A horn takes the torque of a servo's output shaft to a bracket arm. Datum: the plane where the arm lies on the horn, measured toward the servo.

The shaft has the standard 25-tooth spline, 5.9 mm across and 4 mm long. Its end is at 1.5 mm, and an M3 screw from the arm's side pulls the horn onto it. The servo's face, which stands still, is at 6.0 mm. The arm is 2 mm thick and 20 mm wide, with a round end and an 8 mm hole that clears the M3 screw's head. Four M2.5 × 4 screws hold it, on a 14 mm circle, and owners will undo them now and then.

Stall torque is 1.77 N·m, in either direction. It is used indoors and handled, so it should keep its looks. We build 50,000 joints a year with one each.

The horn is turned from 6061-T6 bar: a 20 mm disc to match the arm, 2 mm thick, on a 9 mm hub. At 5.5 mm long it stays 0.5 mm off the servo's face. A 1.5 mm web with a 3.2 mm hole lets the M3 screw clamp it against the shaft's end.

That web makes the spline blind, so a recess 6.1 mm across and 0.7 mm long at its bottom takes the broach's chips. The remaining 3.3 mm of teeth carry the stall torque at about 20 MPa, and the hub keeps 1.45 mm of wall round the recess.

Each M2.5 screw shares 1.77 / (4 × 0.007) = 63 N. The disc gives them only about 0.8 diameters of thread, which limits tightening to 0.3 N·m; a thicker disc would be the remedy, with longer screws, as these reach only 4 − 2 = 2 mm into it. The holes are countersunk on the servo's side. Clear anodising protects the surface.

CAD program (CadQuery, mm):

```python
"""Driven horn."""

import math
import cadquery as cq

LEAD_IN = 0.3
HORN_PCD = 14
HORN_FIX = [(HORN_PCD / 2, 0), (0, HORN_PCD / 2), (-HORN_PCD / 2, 0), (0, -HORN_PCD / 2)]
HORN_D, HORN_T, HORN_HUB_D, HORN_EDGE = 20, 2, 9, 0.2
HORN_THREAD, HORN_SINK_D = 2.5, 2.9  # 0.8 d long in the thin disc: 0.3 N m at most on these screws
DRIVEN_H = 5.5
CENTRE_HOLE_D = 3.2
SPLINE = dict(module=0.22, teeth=25, shift=-0.1, angle=30)  # 25T servo spline, 5.9 across
SPLINE_L, SPLINE_PILOT_D = 4, 5.1
CHIP_ROOM_D, CHIP_ROOM_W = 6.1, 0.7
BACKLASH = 0.02  # the shaft's spline teeth are this much thinner
KEY_PLAY = 0.03  # across a tooth in a toothed bore


def polar(radius, angle):
    return radius * math.cos(angle), radius * math.sin(angle)


def tip_d(gear):
    return gear["module"] * (gear["teeth"] + 2 + 2 * gear["shift"])


def half_tooth(gear, radius, thinner):
    """Half the angle that an involute tooth takes up at this radius."""
    pressure, pitch_r = math.radians(gear.get("angle", 20)), gear["module"] * gear["teeth"] / 2
    local = math.acos(min(1, pitch_r * math.cos(pressure) / radius))
    thickness = gear["module"] * (math.pi / 2 + 2 * gear["shift"] * math.tan(pressure)) - thinner
    return thickness / 2 / pitch_r + math.tan(pressure) - pressure - math.tan(local) + local


def broach_outline(gear, pilot_d, land_d):
    """Corners of a toothed bore that takes these teeth, from inside the pilot hole out to the lands."""
    step, inner, outer = 2 * math.pi / gear["teeth"], pilot_d / 2 - 0.03, land_d / 2
    flank = [(r, half_tooth(gear, r, BACKLASH - KEY_PLAY)) for r in (inner, (inner + outer) / 2, outer)]
    tooth = [(r, -half) for r, half in flank] + [(outer, 0)] + flank[::-1]
    return [polar(r, k * step + angle) for k in range(gear["teeth"]) for r, angle in tooth]


def horn_outline(height):
    """(radius, z) of a horn's outside, from the outer face at z = 0 to the end of the hub."""
    rim, hub = HORN_D / 2, HORN_HUB_D / 2
    return [(rim - HORN_EDGE, 0), (rim, HORN_EDGE), (rim, HORN_T - HORN_EDGE), (rim - HORN_EDGE, HORN_T), (hub, HORN_T), (hub, height - HORN_EDGE), (hub - HORN_EDGE, height)]


web = DRIVEN_H - SPLINE_L
horn = (
    cq.Workplane("XZ")
    .polyline([(CENTRE_HOLE_D / 2, 0), *horn_outline(DRIVEN_H), (SPLINE_PILOT_D / 2 + LEAD_IN, DRIVEN_H), (SPLINE_PILOT_D / 2, DRIVEN_H - LEAD_IN),
               (SPLINE_PILOT_D / 2, web), (CENTRE_HOLE_D / 2, web)])
    .close()
    .revolve(360, (0, 0), (0, 1))
)
chip_room = cq.Workplane("XY", origin=(0, 0, web)).circle(CHIP_ROOM_D / 2).extrude(CHIP_ROOM_W)
broach = (
    cq.Workplane("XY", origin=(0, 0, DRIVEN_H))
    .polyline(broach_outline(SPLINE, SPLINE_PILOT_D - 0.02, tip_d(SPLINE) + KEY_PLAY))
    .close()
    .extrude(-(SPLINE_L - CHIP_ROOM_W))
)

result = (
    horn.cut(chip_room)
    .cut(broach)
    .copyWorkplane(cq.Workplane("XY", origin=(0, 0, HORN_T)))
    .pushPoints(HORN_FIX)
    .cskHole(HORN_THREAD, HORN_SINK_D, 90)
)
```
